Between a drone's spray tank and the metal upright that carries it goes a soft liner, which also has to stop the tank from sliding fore and aft. The tank has a waist there, 4 mm deep and 76 mm long at its floor, with ends sloping at 45 degrees, and its side is flat from 54 to 163 mm above its underside. The upright is 70 mm wide and 165 mm high from the same level. M4 button heads, 7.6 mm across and 2.2 mm high, may stand on it at heights of 21, 48, 75 and 102 mm. Two straps pull the tank against the upright. A full tank weighs 5 kg, and tilting the drone by 30 degrees pushes it along with 25 N. Water-based sprays run over it. Two per drone make 40 a year.

EPDM grips both the tank and the metal, and stands water-based sprays. The pad is flat, so it is cut from 4 mm sheet and glued to the upright.

The thickness equals the waist's depth, so the pad fills the waist and the straps press it on both faces. It is 70 mm wide, as wide as the upright, which leaves 3 mm at each end of the waist's floor. If the grip ever slips, the waist's shoulders meet the pad and stop the tank.

In height it runs from 56 to 162 mm. That keeps it just inside the flat part of the tank's side at both ends, and 3 mm below the upright's top.

Two 10 mm holes clear the bolt heads at 75 and 102 mm. The heads are 2.2 mm high in 4 mm of rubber, so they can't touch the tank. The two lower heads lie below the pad.

The model, in CadQuery:

```python
"""Tank pad. Fills the tank's waist, and so keeps the tank from sliding; lies flat, with y as the height."""

import cadquery as cq

WAIST_DEPTH = 4
HANGER_PITCH = 27
HANGER_BOLTS = 3
HANGER_FIRST = 21  # lowest of a cradle's four holes; the left tank hangs one hole lower than the right one
CRADLE_W = 70
PAD_Z, PAD_H = 56, 106
CRADLE_HOLES = [HANGER_FIRST + HANGER_PITCH * k for k in range(HANGER_BOLTS + 1)]

pad = (
    cq.Workplane("XY")
    .center(0, PAD_Z + PAD_H / 2)
    .rect(CRADLE_W, PAD_H)
    .extrude(WAIST_DEPTH)
    .edges("|Z")
    .fillet(3)
    .faces(">Z")
    .workplane(origin=(0, 0, 0))
    .pushPoints([(0, z) for z in CRADLE_HOLES if z > PAD_Z])
    .hole(2 * 5)
)

result = pad
```
